Where two 25 mm oak table panels meet edge to edge, their undersides must lie level within 0.5 mm. This small part stays on one panel and reaches under the other, which slides in toward it at each closing, may arrive 2 mm low, and then bears down on it with up to 60 N about 3 mm past the seam. It sits out of sight under a dining table, where sleeves and hands may brush it, and with twelve to a table the yearly need is 3,600.

I screw a steel strip to the one panel, 17 mm back from the seam, and let its flat run 7 mm under the other. The load then acts 20 mm from the screw. A flat strip, 14 mm wide and 1.2 mm thick, would see 1,200 N·mm over 2.3 mm³ at its 4.5 mm hole: 520 MPa, more than twice the yield of S235 steel.

So I fold both sides into a channel 7 mm deep. That raises the section to about 26 mm³ and brings the stress down to 46 MPa.

The channel ends just before the nose, which is bent 20° away from the wood. Its tip stands 2.5 mm off, enough to catch a panel that arrives 2 mm low. The tip's corners are rounded to 2 mm for hands and sleeves. The four free corners of the channel's sides stand 7 mm down from the wood, lower than the tip; left square, they could scratch a hand or catch a sleeve. Tumbling takes off the burr but leaves the corner. So I round these four to 3 mm in the blank.

The blank is laser-cut, since 3,600 a year are too few to pay for a die, then bent, tumbled and nickel-plated.

The part in FreeCAD (millimetres):

```python
"""Aligner. A channel about its screw hole, with a nose toward -x that is bent away from the wood."""

import math

import FreeCAD as App
import Part
from FreeCAD import Vector

ALIGNER_W, ALIGNER_H, SHEET_T, BEND_R, ALIGNER_HOLE = 14, 7, 1.2, 1, 4.5
TAIL_L, CHANNEL_L, NOSE_AT, NOSE_L, NOSE_R, NOSE_ANGLE = 16, 38, 24, 7, 2, 20
SIDE_R = 3  # free corners of the channel's sides, for hands and sleeves
WEB_W = ALIGNER_W - 2 * (BEND_R + SHEET_T)
TOL = 0.01


def bottom_edges(box):
    """The edges along x at the bottom of a box."""
    z = box.BoundBox.ZMin
    return [e for e in box.Edges if e.BoundBox.XLength > 1 and e.BoundBox.ZMax < z + TOL]


channel = Part.makeBox(CHANNEL_L, ALIGNER_W, ALIGNER_H, Vector(TAIL_L - CHANNEL_L, -ALIGNER_W / 2, 0))
channel = channel.makeFillet(BEND_R + SHEET_T, bottom_edges(channel))
top_ends = [e for e in channel.Edges if e.BoundBox.YLength > 1 and e.BoundBox.ZMin > ALIGNER_H - TOL]
channel = channel.makeFillet(SIDE_R, top_ends)

inside = Part.makeBox(
    CHANNEL_L,
    ALIGNER_W - 2 * SHEET_T,
    ALIGNER_H - SHEET_T,
    Vector(TAIL_L - CHANNEL_L, -ALIGNER_W / 2 + SHEET_T, SHEET_T),
)
inside = inside.makeFillet(BEND_R, bottom_edges(inside))

angle = math.radians(NOSE_ANGLE)
outer_r = BEND_R + SHEET_T


def bend_point(r, a):
    """The point at angle a along the nose's bend, at radius r."""
    return Vector(-NOSE_AT - r * math.sin(a), -WEB_W / 2, outer_r - r * math.cos(a))


along = Vector(-math.cos(angle), 0, math.sin(angle)) * NOSE_L
start = Vector(0, -WEB_W / 2, 0)
start_top = Vector(0, -WEB_W / 2, SHEET_T)
outer = [bend_point(outer_r, a) for a in (0, angle / 2, angle)]
inner = [bend_point(BEND_R, a) for a in (angle, angle / 2, 0)]
tip = outer[2] + along
tip_top = inner[0] + along
profile = Part.Wire(
    [
        Part.LineSegment(start, outer[0]).toShape(),
        Part.Arc(*outer).toShape(),
        Part.LineSegment(outer[2], tip).toShape(),
        Part.LineSegment(tip, tip_top).toShape(),
        Part.LineSegment(tip_top, inner[0]).toShape(),
        Part.Arc(*inner).toShape(),
        Part.LineSegment(inner[2], start_top).toShape(),
        Part.LineSegment(start_top, start).toShape(),
    ]
)
nose = Part.Face(profile).extrude(Vector(0, WEB_W, 0))
tip_corners = [e for e in nose.Edges if abs(e.Length - SHEET_T) < TOL and e.CenterOfMass.x < -NOSE_AT]
nose = nose.makeFillet(NOSE_R, tip_corners)

hole = Part.makeCylinder(ALIGNER_HOLE / 2, 2 * ALIGNER_H, Vector(0, 0, -ALIGNER_H))

result = channel.cut(inside).fuse(nose).removeSplitter().cut(hole)
Part.show(result)
```
